- A cross wall inside the hollow claw of a combat robot, where the claw is still wide. It stops the gripping wall from being pushed in.
- Datum: the face of the gripping wall, x across the claw, z from mid-height.
- The outer wall's face lies at x = 131.
- Skins above and below leave 153.4 mm of height at x = 0 and 127.3 mm at x = 131.
- The lower skin has two notches 16.8 mm long, at x = 26 and 105. The upper skin goes on last and closes the box.
- Load: up to 13 kN along x from the gripping wall.
- Weight counts: the robot has about 1 kg in hand.
- Sheltered inside the claw. Two a year, one per claw.

The rib is a strut 131 mm long, hidden from the opponent's weapons. It needs no armour steel, and S355 welds easily. It is laser cut from 3 mm sheet.

A solid plate would weigh 0.43 kg. A 106 mm hole takes out 0.21 kg of it. Above and below the hole 16.9 mm remain, so 13 kN runs through 2 × 16.9 × 3 = 101 mm², about 130 MPa. Bending round the hole comes on top, and is the larger part when the load sits at mid-height. The skins share the load; a squeeze test must show that this is enough. The narrowest bridge is 9 mm, beside the outer wall, away from where the force enters.

Two tabs on the lower edge fit the skin's notches and hold the rib upright for welding. It is welded to both walls and the lower skin only, since the upper skin closes the box and nobody can reach that seam.

The model, in OpenSCAD:

```openscad
// Root rib, drawn flat: x from the gripping wall's face, y up from mid-height (the brief's z), z through the sheet.

$fn = 180;
eps = 0.01;

ROOT_IN = [265, -130];  // the claw's faces slope from the fold between these
ROOT_OUT = [420, -35];
KNEE_IN = [339, -456];
KNEE_OUT = [423, -430];
DEPTH = 190;
CLAW_SLOPE = 10.8;
PLATE = 4;      // top and bottom plates
SKIN = 3;       // claw faces and outer walls
GRIP_WALL = 4;  // walls that grip
TOP = DEPTH / 2;
ROOM = DEPTH / 2 - PLATE;
TAB = 16;
TAB_AT = [0.2, 0.8];
TAB_SHORT = 0.5;
RIB_X = 356;
RIB_Y = -207;
RIB_HOLE_D = 106;

function polar(r, angle, about = [0, 0]) = about + r * [cos(angle), sin(angle)];

function bearing_of(p, q) = atan2(q.y - p.y, q.x - p.x);

FOLD = bearing_of(ROOT_IN, ROOT_OUT);

// A point of the plan on the sloping claw face: along the fold, and up the slope.
function on_claw(p) =
    let (v = polar(norm(p - ROOT_IN), bearing_of(ROOT_IN, p) - FOLD))
    [v.x, v.y / cos(CLAW_SLOPE)];

function claw_top(p) = TOP + on_claw(p).y * sin(CLAW_SLOPE);

// Half the height that is free between the claw faces at all of these points.
function claw_room(points) =
    min(concat([ROOM], [for (p = points) claw_top(p) - SKIN / cos(CLAW_SLOPE)]));

// Where the inner face of a wall from p to q crosses that y.
function wall_x(p, q, thickness, y) =
    let (origin = polar(thickness, bearing_of(p, q) + 90, p))
    origin.x + (y - origin.y) * (q.x - p.x) / (q.y - p.y);

// The rib runs from the claw's inner wall to its outer one.
ys = [RIB_Y, RIB_Y - SKIN];
start_x = max([for (y = ys) wall_x(ROOT_IN, KNEE_IN, GRIP_WALL, y)]);
end_x = min([for (y = ys) wall_x(KNEE_OUT, ROOT_OUT, SKIN, y)]);
length = end_x - start_x;

// The corners of a tab in the plan.
function tab_plan(middle) =
    [for (u = [-TAB / 2, TAB / 2], y = ys) [start_x + middle + u, y]];

// A wall as high as the room between the claw faces over it, with tabs on its lower edge.
module wall_profile() {
    start = claw_room([for (y = ys) [start_x, y]]);
    end = claw_room([for (y = ys) [end_x, y]]);

    polygon([[0, -start], [length, -end], [length, end], [0, start]]);

    for (share = TAB_AT) {
        middle = share * length;
        height = min(concat([TOP - TAB_SHORT], [for (p = tab_plan(middle)) claw_top(p)]));
        translate([middle - TAB / 2, -height])
            square([TAB, height]);
    }
}

difference() {
    linear_extrude(height = SKIN)
        wall_profile();

    translate([RIB_X - start_x, 0, -eps])
        cylinder(d = RIB_HOLE_D, h = SKIN + 2 * eps);
}
```
